We need a cover for the top of a gearbox. The gearbox also runs upside down, and the cover is then the floor under 2 L of oil. The case is vented, so there is no pressure.

Measure from the middle of the gasket, which is 182 x 104 mm with 8 mm corners and 0.5 mm thick when squeezed. The opening below it reaches from -72 to 75 mm lengthwise and 33 mm to each side. The housing has eight M6 threads, at ±28 and ±84 mm lengthwise and ±44 mm across.

Two M10 x 1 ports must lead into the opening, for filling and for a breather. When the gearbox runs upside down, both are plugged and the breather sits in the housing. Plug and breather have 8 mm of thread, and the breather stands 18 mm above its seat. There is 38 mm of height above the gasket, breather included. Expect dust and splashed water. Quantity: 5,000 a year.

The cover has to press its gasket evenly between screws that stand 56 mm apart in rows 88 mm apart. Stiffness matters more than strength, because the oil only has its own weight.

I make it in cast iron, sand cast, so that ribs and port bosses come from the mould. Five grooves run across the top and leave ribs 11 mm high over a floor of 6.5 mm. For the same width a rib is (11 / 6.5)³ = 4.8 times as stiff as the floor. The ribs help only across, over the 88 mm between the rows. Along a row the floor has to do, but over 56 mm: under the same load it bows (56 / 88)⁴ x 4.8 = 0.8 times as much as a rib does over 88 mm. The underside is milled flat for the gasket.

Each screw has a 6.6 mm hole and a flat seat 16 mm across, cut down to 5 mm thickness. The casting is scalloped round the seats to let a spanner in.

The two ports stand on bosses 9 mm thick, so all 8 mm of the plug's thread engages. The floor alone would hold only 6.5 mm of it.

The model, in CadQuery:

```python
"""Cover."""

import cadquery as cq

DRAFT = 1.5
PLUG_D = 10
PLUG_SEAT = 16
COVER_L = 182
COVER_W = 104
COVER_T = 5
COVER_H = 11
COVER_SCREWS = [((k - 1.5) * 56, s * 44) for k in range(4) for s in (-1, 1)]
COVER_PLUGS, COVER_PLUG_Z = [(-36, -21), (12, 21)], 9
RIB_PITCH, RIB_GAPS, SCALLOP_R, SCREW_SEAT = 23, 5, 11, 16


def cover_casting():
    body = (
        cq.Workplane("XY")
        .placeSketch(cq.Sketch().rect(COVER_L, COVER_W).vertices().fillet(8))
        .extrude(COVER_H, taper=2 * DRAFT)
        .faces(">Z")
        .edges()
        .fillet(2)
    )
    gap = (
        cq.Workplane("XZ")
        .polyline([(-3, COVER_T + 1.5), (3, COVER_T + 1.5), (9, COVER_H + 1), (-9, COVER_H + 1)])
        .close()
        .extrude(COVER_W, both=True)
        .faces("<Z")
        .edges("|Y")
        .fillet(3)
        .val()
    )
    gaps = cq.Workplane("XY").rarray(RIB_PITCH, 1, RIB_GAPS, 1).eachpoint(lambda loc: gap.moved(loc), True)
    scallop = (
        cq.Workplane("XZ")
        .polyline([(0, COVER_T + 1.5), (SCALLOP_R, COVER_T + 1.5), (SCALLOP_R + 2, COVER_H + 1), (0, COVER_H + 1)])
        .close()
        .revolve(360, (0, 0), (0, 1))
        .faces("<Z")
        .edges()
        .fillet(2.5)
        .val()
    )
    scallops = cq.Workplane("XY").pushPoints(COVER_SCREWS).eachpoint(lambda loc: scallop.moved(loc), True)
    boss = cq.Solid.makeCone(PLUG_SEAT / 2 + 3.5, PLUG_SEAT / 2 + 2.5, COVER_PLUG_Z + 1.5 - COVER_T)
    bosses = (
        cq.Workplane("XY", origin=(0, 0, COVER_T))
        .pushPoints(COVER_PLUGS)
        .eachpoint(lambda loc: boss.moved(loc), True)
    )
    return body.cut(gaps).cut(scallops).union(bosses)


top = cq.Workplane("XY", origin=(0, 0, COVER_H))

result = (
    cover_casting()
    .copyWorkplane(top)
    .pushPoints(COVER_SCREWS)
    .cboreHole(2 * 3.3, SCREW_SEAT, COVER_H - COVER_T)
    .copyWorkplane(top)
    .pushPoints(COVER_PLUGS)
    .cboreHole(PLUG_D, PLUG_SEAT, COVER_H - COVER_PLUG_Z)
)
```
